In a robot's wrist this shaft takes 0.48 N m at about 5,100 rpm from a mitre gear to a spur pinion. Along its axis, measured from the middle of the 3 mm rib inside the sleeve it runs in, there follow a bearing with a 6 mm bore (1.5 to 6.5 mm), a 0.5 mm shim, the mitre gear (7 to 15, teeth facing away from the rib), a bearing with an 8 mm bore (33.5 to 40.5) and the pinion (43 to 50.5). Both gears have 8.046 mm D bores with the flat 3.52 mm from the centre, which leaves room for the compound that bonds them on; the shaft may not stand out of the pinion. Grease surrounds it, and 1,000 are needed a year.

The neighbours set the diameters, and the shaft's shoulders must place the mitre gear and the larger bearing. It is turned from C45, with ground journals and milled flats, and oiled.

The end at the rib is 6.006 mm, a light press in the small bearing. Next comes 8.006 mm for the mitre gear, then a 10 mm middle from 15 to 33.5 mm. The gear stops against one end of that middle and the larger bearing against the other, so both are located without rings. The outer 8.006 mm journal takes bearing and pinion and ends at 50.2 mm, 0.3 mm inside the pinion's face.

Flats 3.5 mm from the centre drive both gears. Stress is low: taken as a 7 mm round, the flatted part sees 16 x 480 / (3.14 x 343) = 7 MPa in torsion. Size is therefore set by the bearings and by stiffness, and plain C45 needs no hardening.

CAD program (CadQuery, mm):

```python
"""Short cross shaft."""

import cadquery as cq

EDGE = 0.4
SMALL_SEAT = 0.006
MITRE_TOE = 7
MITRE_BACK = 15
SMALL_SHAFT = 8
FLAT_X = 3.5
PULLEY_W = 7.5
MOTOR_Y = 22
NEAR_GEARS = 43
SLEEVE_END, INNER_BEARING = 40.5, 1.5
GEAR_BACK, GEAR_TOE = MOTOR_Y - MITRE_BACK, MOTOR_Y - MITRE_TOE
JOURNAL, STUB = SMALL_SHAFT + SMALL_SEAT, PULLEY_W - 0.3  # the shaft ends 0.3 short of its pinion's face


def step(d, z0, z1, ends):
    """A turned length of the shaft, its edges broken at the given ends."""
    rod = cq.Workplane("XY", origin=(0, 0, z0)).circle(d / 2).extrude(z1 - z0)
    return rod.faces(ends).edges().chamfer(EDGE)


def flat(z0, z1):
    """The room that a milled flat clears."""
    return cq.Workplane("XY", origin=(FLAT_X, 0, z0)).box(3, 12, z1 - z0, centered=(False, True, False))


blank = (
    step(6 + SMALL_SEAT, INNER_BEARING, GEAR_BACK, "<Z")
    .union(step(JOURNAL, GEAR_BACK, GEAR_TOE, "<Z"))
    .union(step(10, GEAR_TOE, SLEEVE_END - 7, "<Z or >Z"))
    .union(step(JOURNAL, SLEEVE_END - 7, NEAR_GEARS + STUB, ">Z"))
)

result = (
    blank
    .cut(flat(GEAR_BACK, GEAR_TOE))
    .cut(flat(NEAR_GEARS - 0.2, NEAR_GEARS + STUB))
)
```
